Three of these hold a clutch's two cover plates against the race between them, which makes 150,000 a year. The stack is 1.5 + 10.4 + 1.5 = 13.4 mm thick, and all its holes are 3.2 mm.

At the front, gear teeth pass 4.7 mm from the hole's axis, and the gears' lower faces are 1.6 mm above the plate. At the back, nothing may stand out by 2.5 mm or more, because the unit rests on its hub there.

The load is small: the plates only stop rollers and grease from creeping out. The race is already hardened when the stack is closed, the clutch is full of grease, and the work is done on a small hand-fed press. The front end stays in view and may lie a year on a shelf.

A solid rivet needs no thread in the hardened race and closes in one press stroke. I use soft C10C, headed in one blow and zinc plated against shelf rust.

The shank is 3 mm, so it drops into the 3.2 mm holes and swells to fill them when set. The head is 4.8 mm across and 0.9 mm high: its edge stays 2.3 mm from the passing teeth, and its top lies 0.7 mm below the gears' faces.

The set tail is 4.6 mm across and 1.4 mm high, which keeps it 1.1 mm inside the limit at the back. Filling the holes and forming that tail takes about 36 mm³ of metal, so the straight rivet must stand about 5 mm out of the stack before setting.

The model, in FreeCAD:

```python
"""Rivet. As set, swollen into its holes, or with its tail still straight. The head's underside is z = 0."""

import FreeCAD as App
import Part
from FreeCAD import Vector

BREAK = 0.3  # chamfer or radius of small edges
RACE_T = 10.4
PLATE_T = 1.5
RIVET_HEAD_D, RIVET_HEAD_H = 4.8, 0.9
RIVET_D, RIVET_HOLE, RIVET_SET_D, RIVET_SET_H = 3, 3.2, 4.6, 1.4
GRIP = RACE_T + 2 * PLATE_T

tail = 0

DOWN = Vector(0, 0, -1)

rivet = Part.makeCylinder(RIVET_HEAD_D / 2, RIVET_HEAD_H)
rim = [e for e in rivet.Edges if e.CenterOfMass.z > RIVET_HEAD_H - 0.01]
rivet = rivet.makeFillet(BREAK, rim)
shank = Part.makeCylinder((RIVET_D if tail else RIVET_HOLE) / 2, GRIP + tail, Vector(0, 0, 0), DOWN)
rivet = rivet.fuse(shank)
if not tail:
    set_head = Part.makeCylinder(RIVET_SET_D / 2, RIVET_SET_H, Vector(0, 0, -GRIP), DOWN)
    rim = [e for e in set_head.Edges if e.CenterOfMass.z < -GRIP - RIVET_SET_H + 0.01]
    set_head = set_head.makeFillet(BREAK, rim)
    rivet = rivet.fuse(set_head)

result = rivet.removeSplitter()
Part.show(result)
```
